This plate is the floor of a folding quadcopter: four 7 mm arms turn on its top face. Datum: x from the centreline, y forward, z up from that face.
- Pivot sleeves, 10.04 mm, press in from below at (±32.5, 80) and (±32.5, −5), clamped with 410 N.
- Two spacer blocks locate by 2 mm dowels, 1.7 mm deep, at (±19.5, 90.5) and (±19.5, −11.5).
- M3 screws rise at (±13, 90), (±13, −5) and (±13.5, 147.5), and optional arm locks at (±10.8, 80.2) and (±14, 6.3).
- Each arm's 4 mm sprung ball clicks at (±18.6, 81.5), (±27.9, 66.8), (±19.9, 1.1) and (±27.9, 8.2).
- Board screws with 5.7 mm heads, on 30.5 and 20 mm squares about y 42, sit 7.2 mm up and need access from below.
- The nose has holes for an optional small board, M2 on 20 and 25.5 mm squares about y 110.5, and spare M3 holes at (±13, 132.5).

Each rotor lifts 20 N, up to 146 mm from its pivot. Wet grass; 1,500 a year.

The arms set the load: 20 N × 146 mm = 2.9 N m at a pivot. I mill the plate from 3 mm phenolic laminate, which insulates and needs no mould.

- **Outline:** ears about 90 mm across carry the pivots. Between them the plate narrows to 45 mm to save weight.
- **Pivots:** 10 mm holes grip the 10.04 mm sleeves, so these neither turn nor drop out.
- **Ball seats:** 60° cones, 3.6 mm wide over a 3.2 mm hole. A 4 mm ball touches at 4 × cos 30° = 3.46 mm, clear of both rims.
- **Dowels:** blind holes, 2.05 mm wide and 2 deep, leave 1 mm of plate below.
- **Screws:** the heads sit 0.7 mm deep, with 2.3 mm of laminate left to clamp.
- **Board screws:** 6 mm through holes pass the heads and the key. Diagonal slots join the two patterns.

CAD program (build123d, mm):

```python
"""Bottom plate. Here z counts from the underside, so the top face, the brief's datum, lies at z = 3."""

import math
from build123d import *

BOTTOM_T = 3
RECESS = 0.7
EDGE_BREAK = 0.4
M2_CLEAR = 2.2
M3_CLEAR = 3.2
HEAD_SEAT = 6.4
PIVOT_X, PIVOT_D = 32.5, 10
ARMS = {"front": (80, 123, 13, 90, 28), "rear": (-5, 146, -45, -90, 0)}
DETENT_AT, DETENT_ANGLE, DETENT_HOLE = 14, 19, 3.2
SEAT_D, SEAT_ANGLE = 3.6, 60  # the ball bears on a cone, clear of both its rims
LOCK_AT = 21.7
LOCK_ANGLE = 13.5
POST_X = 13
BAY_POSTS = (-5, 90)
DOWEL_X = 19.5
DOWEL_Y = {"front": 90.5, "rear": -11.5}
DOWEL_SEAT = (2.05, 2)
CAGE_X = 13.5  # the foremost pair of M3 screws, 0.5 outside those at POST_X
CAGE_FLOOR_SCREW = 147.5
SPARE_HOLE = 132.5
STACK_Y, STACK, SMALL_STACK, VIDEO_HOLES = 42, 30.5, 20, 25.5  # the usual 30.5, 20 and 25.5 mm squares
NOSE_BAY_Y = 110.5
REAR_EAR = [(35, -17.6, 3), (45.2, -15.4, 9), (45.2, -3.5, 3)]
BOTTOM_EDGE = [(9, -9.3, 6), (20.8, -18.3, 1), (25, -15.5, 2), *REAR_EAR, (22.5, 18.8, 6), (22.5, 56, 8), (44.6, 73, 9), (45.4, 87, 9),
               (39, 91.3, 2), (25.5, 89.3, 3), (17, 97, 4), (17, 149, 2), (14, 151.5, 1), (9.5, 151.5, 1), (5.5, 146.5, 2)]
NOSE_RECESS = [(10.2, 144, 2), (20, 144, 0), (20, 155, 0), (10.2, 155, 0)]
LOBED_EDGE = [(0, -26.5, 5), (6.8, -23.5, 3), (6.8, -16, 1.6), (3.7, -13, 4), (3.7, -7, 4), (7, -3.8, 3), (10.5, -3.8, 1.6),
              (10.5, 3.8, 1.6), (7, 3.8, 3), (3.7, 7, 4), (3.7, 13, 4), (6.8, 16, 1.6), (6.8, 23.5, 3), (0, 26.5, 5)]


def sin(degrees):
    return math.sin(math.radians(degrees))


def cos(degrees):
    return math.cos(math.radians(degrees))


def outline(corners, plane=Plane.XY):
    """A sketch through corners (x, y, radius)."""
    points, bends = [Vector(*c[:2]) for c in corners], []
    for k, (here, corner) in enumerate(zip(points, corners)):
        back, on = (points[k - 1] - here).normalized(), (points[(k + 1) % len(points)] - here).normalized()
        radius, half = sum(corner[2:]), back.get_angle(on) / 2
        tangent, bulge = radius * cos(half) / sin(half), radius / sin(half) - radius
        bends.append([here + back * tangent, here + (back + on).normalized() * bulge, here + on * tangent] if radius else [here])
    edges = []
    for before, bend in zip(bends[-1:] + bends, bends):
        edges.append(Edge.make_line(before[-1], bend[0]))
        if len(bend) > 1:
            edges.append(Edge.make_three_point_arc(*bend))
    with BuildSketch(plane) as sketch:
        add(Face(Wire(edges)))
    return sketch.sketch


def mirrored(half):
    """The corners of a right half, and those of its left half."""
    return [*half, *[(-c[0], *c[1:]) for c in reversed(half) if c[0]]]


def pairs(x, *ys):
    return [(s * x, y) for y in ys for s in (1, -1)]


def square(pitch, y=0):
    return pairs(pitch / 2, y - pitch / 2, y + pitch / 2)


def tail_point(end, reach, angle, folded=False):
    """Where a point of the right arm's tail lies on the plates."""
    y, _, opened, shut, _ = ARMS[end]
    way = (shut if folded else opened) + 180 - math.copysign(angle, opened)
    return PIVOT_X + reach * cos(way), y + reach * sin(way)


PIVOTS = pairs(PIVOT_X, *[a[0] for a in ARMS.values()])
DOWELS = pairs(DOWEL_X, *DOWEL_Y.values())
LOCK_HOLES = [p for end in ARMS for p in pairs(*tail_point(end, LOCK_AT, LOCK_ANGLE))]
DETENT_HOLES = [p for end in ARMS for folded in (False, True) for p in pairs(*tail_point(end, DETENT_AT, DETENT_ANGLE, folded))]
SUNK_SCREWS = [*pairs(POST_X, *BAY_POSTS, SPARE_HOLE), *LOCK_HOLES]
BOTTOM_SCREWS = [*SUNK_SCREWS, *pairs(CAGE_X, CAGE_FLOOR_SCREW)]
NOSE_HOLES = [*square(SMALL_STACK, NOSE_BAY_Y), *square(VIDEO_HOLES, NOSE_BAY_Y)]


def lobes(y):
    return outline([(u, y + v, r) for u, v, r in mirrored(LOBED_EDGE)])


def both_sides(*shapes):
    with BuildSketch() as sketch:
        for corners in shapes:
            add(outline(corners))
        mirror(about=Plane.YZ)
    return sketch.sketch


def diagonal_slots(y, inner, outer, width):
    """Four slots from the corners of one square pattern to those of a larger one."""
    with BuildSketch() as slots:
        with Locations((0, y)), PolarLocations((inner + outer) / 4 / cos(45), 4, 45):
            SlotCenterToCenter((outer - inner) / 2 / cos(45), width)
    return slots.sketch


def drilled(points, d):
    with BuildSketch() as holes:
        with Locations(*points):
            Circle(d / 2)
    return holes.sketch


with BuildPart() as plate:
    extrude(outline(mirrored(BOTTOM_EDGE)), BOTTOM_T)
    extrude(drilled(PIVOTS, PIVOT_D), BOTTOM_T, mode=Mode.SUBTRACT)
    chamfer(plate.edges().group_by(Axis.Z)[0], EDGE_BREAK)
    for pocket in (lobes(STACK_Y), lobes(NOSE_BAY_Y), drilled(SUNK_SCREWS, HEAD_SEAT), both_sides(NOSE_RECESS), diagonal_slots(NOSE_BAY_Y, SMALL_STACK, VIDEO_HOLES, 4)):
        extrude(pocket, RECESS, mode=Mode.SUBTRACT)
    for points, d in ((BOTTOM_SCREWS, M3_CLEAR), (NOSE_HOLES, M2_CLEAR)):
        extrude(drilled(points, d), BOTTOM_T, mode=Mode.SUBTRACT)
    with Locations(*[(x, y, BOTTOM_T) for x, y in DETENT_HOLES]):
        CounterSinkHole(DETENT_HOLE / 2, SEAT_D / 2, BOTTOM_T, SEAT_ANGLE)
    with Locations(*[(x, y, BOTTOM_T) for x, y in DOWELS]):
        Hole(DOWEL_SEAT[0] / 2, DOWEL_SEAT[1])
    for way_in in (drilled([*square(STACK, STACK_Y), *square(SMALL_STACK, STACK_Y)], 6), diagonal_slots(STACK_Y, SMALL_STACK, STACK, 3.6)):
        extrude(way_in, BOTTOM_T, mode=Mode.SUBTRACT)  # a key reaches the stack screws

result = plate.part
```
